- Reopens the handles of a one-handed cutter after each squeeze.
- Datum: the hinge rivet, 4.95 mm in diameter, between ears 7.7 mm apart.
- Each handle is a channel, 7.7 mm wide inside, its back's inner face 12 mm from the rivet axis. It swings from 39° off the tool's centre line (open) to 11.6° (shut), and 5° further in a hard squeeze.
- In each channel, a jaw tail of 3.4 mm end radius turns on a pin 16.5 mm from the hinge, 21.5° outward of the channel's length. It nearly fills the width.
- Shut, the tails stand 6 mm either side of the centre line, just on the hand side of the rivet.
- It must still press when open, and add no more than 5 N at the grips, 65 mm from the hinge.
- Fitted before the rivet, from the hand side.
- 100,000 strokes, sweat and oil; 12,000 a year.

The gap between the ears decides the wire. Five coils of 1.1 mm spring steel wire, plus the part turn to the legs, stand 7.2 mm high in 7.7 mm. At 1.2 mm they would need 7.8 mm when wound shut.

The coil's 9.4 mm mean diameter makes it 10.5 mm outside, so it passes between the tails. It hangs loosely on the rivet and stays clear as it winds.

The rate is about 1.5 N mm per degree. Formed 45° wider than it sits, the spring gives 1.0 N at the grips when open and 2.3 N when shut. That is light, but a hard squeeze already takes the stress to about 1,390 MPa. The 100,000 strokes are to be tested.

Each leg runs 12.5 mm straight, bends 55° round the tail's end, then leans in to rest on the flat of the channel's back. The wire is coiled and bent on a former, stress relieved at 250 °C, blackened and oiled.

The model, in CadQuery:

```python
"""Spring, drawn as it sits with the handles open; it is formed 45° wider.

Origin in the middle of the coil, 1.65 mm to the hand side of the hinge rivet's axis; Z along the rivet, Y toward the jaws.
"""

from math import asin, cos, degrees, radians, sin
import cadquery as cq

TAIL_X, TAIL_Y = 9, -44.5  # the tail's pin, from the pivot of the jaws, when shut
JAW_OPEN = 7  # degrees, each jaw
LEVER, LEVER_ANGLE = 16.5, 21.5  # centre rivet to tail rivet
WIRE, COIL_R, COILS, COIL_PITCH = 1.1, 4.7, 5, 1.15
LEG_L, LEG_IN, KINK_R, KINK_ANGLE = 12.5, 11.5, 5, 55
TOE_L, TOE_TURN = 13.9, 13  # the toes lean in to the flat of the backs


def polar(length, angle, z=0):
    return cq.Vector(length * cos(radians(angle)), length * sin(radians(angle)), z)


EYE_OPEN_X = TAIL_X * cos(radians(JAW_OPEN)) - TAIL_Y * sin(radians(JAW_OPEN))
HANDLE_OPEN = degrees(asin(EYE_OPEN_X / LEVER)) - LEVER_ANGLE
LEG_ANGLE = HANDLE_OPEN - LEG_IN
WRAP = 360 * COILS + 180 - 2 * LEG_ANGLE
COIL_H = COIL_PITCH * WRAP / 360
COIL_START = polar(COIL_R, LEG_ANGLE, -COIL_H / 2)


def spring_leg():
    """The right leg, from the coil outward: it passes under the tail's eye and runs on outward to the handle's back."""
    plane = cq.Plane(origin=COIL_START, xDir=polar(1, LEG_ANGLE - 90), normal=(0, 0, 1))
    half, full = radians(KINK_ANGLE / 2), radians(KINK_ANGLE)
    return (
        cq.Workplane(plane.rotated((TOE_TURN, 0, 0)))
        .moveTo(0, 0)
        .lineTo(LEG_L, 0)
        .threePointArc(
            (LEG_L + KINK_R * sin(half), KINK_R * (1 - cos(half))),
            (LEG_L + KINK_R * sin(full), KINK_R * (1 - cos(full))),
        )
        .polarLine(TOE_L, KINK_ANGLE)
    )


path = spring_leg()
coil = cq.Wire.makeHelix(COIL_PITCH, COIL_H, COIL_R, cq.Vector(0, 0, -COIL_H / 2)).rotate(
    cq.Vector(0, 0, 0), cq.Vector(0, 0, 1), LEG_ANGLE
)
wire = cq.Plane(origin=COIL_START, xDir=(0, 0, 1), normal=polar(1, LEG_ANGLE + 90))
leg = cq.Workplane(wire).circle(WIRE / 2).sweep(path)
spring = (
    cq.Workplane(wire)
    .circle(WIRE / 2)
    .sweep(coil, isFrenet=True)
    .union(leg)
    .union(leg.rotate((0, 0, 0), (0, 1, 0), 180))
)

result = spring
```
